- Purpose: guide a fan's air through the fins of a thermal cycler's heat sink and out at the back, and carry the fan.
- Datum: centre of the fan's upper face; y toward the back, z up; mm.
- Fan: 120×120×25, 160 g, hangs below and blows upward; throat 115.6; M4 screws from below at (±52.5, ±52.5).
- Fins: 124.4 wide, 140 long, running along y, centred over the fan; tips at z 5.5.
- Bridge: underside at z 44. M4 threads of the sink above it at (±72, ±60), screwed from below.
- Back wall: inner face at y 157, with an outlet 127×42 centred at x 2, z 24.
- A pocket of the rear panel reaches in through the back wall to y 149, at x -104 to -67 and z 17 to 43.
- Three cable bundles pass down at x -36, 0 and 36, y 85, in 12 mm grommets.
- Room: 182 wide between the chassis flanges.
- No welding is available.
- Quantity: 4,000 a year.

Air that enters from below has to pass along the fins and leave only at the back. The duct is therefore a channel with a closed front, laser-cut and bent from one piece of 1 mm galvanised steel, so it needs no weld.

- **Width:** 130 mm inside leaves 2.8 mm beside the fins, so little air goes round them.
- **Floor:** its upper face lies 4.5 mm under the fin tips. M4 clinch nuts for the fan stand 2 mm high in that gap. The sheet alone would give M4 only 1.4 turns.
- **Front:** a wall bent up from the floor closes the channel 17.5 mm ahead of the fins, but for a narrow gap at each corner.
- **Back:** the channel ends 0.5 mm short of the back wall, in line with the outlet.
- **Top:** flanges turn outward to 159 mm overall and lie under the bridge. The four sink screws pass through both, so the duct needs none of its own. Over the last 15 mm the duct's top 3 mm is cut away, flanges included, because the rear panel's pocket reaches up to their underside. That leaves a slot of 3×15 mm at each side, where a little air escapes: 90 mm² in all, against 5,334 mm² of outlet.

A 115.6 mm hole matches the fan's throat.

CAD program (CadQuery, mm):

```python
"""Duct. The brief's datum, the centre of the fan's upper face, lies at (0, 63, 80) here."""

import cadquery as cq

SHEET = 1
CHASSIS_TOP = 124
BACK_WALL = 221
BRIDGE_REAR = BACK_WALL - SHEET - 0.5
DUCT_X, DUCT_FLOOR = 66, 80
FAN_PITCH = 105
FAN_BORE = 115.6
BLOCK_Y = 63
PITCH = 9
ZONES = (-4 * PITCH, 0, 4 * PITCH)
SINK_SCREWS = [(x, BLOCK_Y + y) for y in (-60, 60) for x in (-72, 72)]
CABLE_HOLES = [(x, 148) for x in ZONES]
FAN_SCREWS = [(x * FAN_PITCH / 2, BLOCK_Y + y * FAN_PITCH / 2) for y in (-1, 1) for x in (-1, 1)]
STACK = (0, BLOCK_Y)

# Bends have inside radii of one thickness
INSIDE, OUTSIDE = SHEET, 2 * SHEET
x = DUCT_X - SHEET / 2

# Floor, side walls and top flanges: half the section, mirrored
duct = (
    cq.Workplane("XZ", origin=(0, -22, 0))
    .moveTo(0, DUCT_FLOOR)
    .lineTo(DUCT_X - OUTSIDE, DUCT_FLOOR)
    .tangentArcPoint((OUTSIDE, OUTSIDE))
    .lineTo(DUCT_X, CHASSIS_TOP - OUTSIDE)
    .tangentArcPoint((INSIDE, INSIDE))
    .lineTo(x + 14, CHASSIS_TOP - SHEET)
    .lineTo(x + 14, CHASSIS_TOP)
    .lineTo(DUCT_X + INSIDE, CHASSIS_TOP)
    .tangentArcPoint((-OUTSIDE, -OUTSIDE))
    .lineTo(DUCT_X - SHEET, DUCT_FLOOR + OUTSIDE)
    .tangentArcPoint((-INSIDE, -INSIDE))
    .lineTo(0, DUCT_FLOOR + SHEET)
    .mirrorY()
    .extrude(-(BRIDGE_REAR + 22))
)

# Flanges cut away at the rear, clear of the rear panel's pocket
duct = duct.cut(
    cq.Workplane("XY", origin=(0, BRIDGE_REAR, CHASSIS_TOP - 3)).rect(4 * DUCT_X, 30).extrude(3)
)

# Front wall, bent up from the floor
front = (
    cq.Workplane("YZ", origin=(3 - x, 0, 0))
    .moveTo(-22, DUCT_FLOOR)
    .lineTo(-25.5 + OUTSIDE, DUCT_FLOOR)
    .tangentArcPoint((-OUTSIDE, OUTSIDE))
    .lineTo(-25.5, CHASSIS_TOP - 0.5)
    .lineTo(-25.5 + SHEET, CHASSIS_TOP - 0.5)
    .lineTo(-25.5 + SHEET, DUCT_FLOOR + OUTSIDE)
    .tangentArcPoint((INSIDE, -INSIDE))
    .lineTo(-22, DUCT_FLOOR + SHEET)
    .close()
    .extrude(2 * (x - 3))
)
duct = duct.union(front)

# Fan bore, screw holes and cable holes
for d, places in ((FAN_BORE, [STACK]), (5.4, FAN_SCREWS), (4.5, SINK_SCREWS), (12, CABLE_HOLES)):
    duct = duct.cut(
        cq.Workplane("XY", origin=(0, 0, DUCT_FLOOR))
        .pushPoints(places)
        .circle(d / 2)
        .extrude(CHASSIS_TOP - DUCT_FLOOR)
    )

result = duct
```
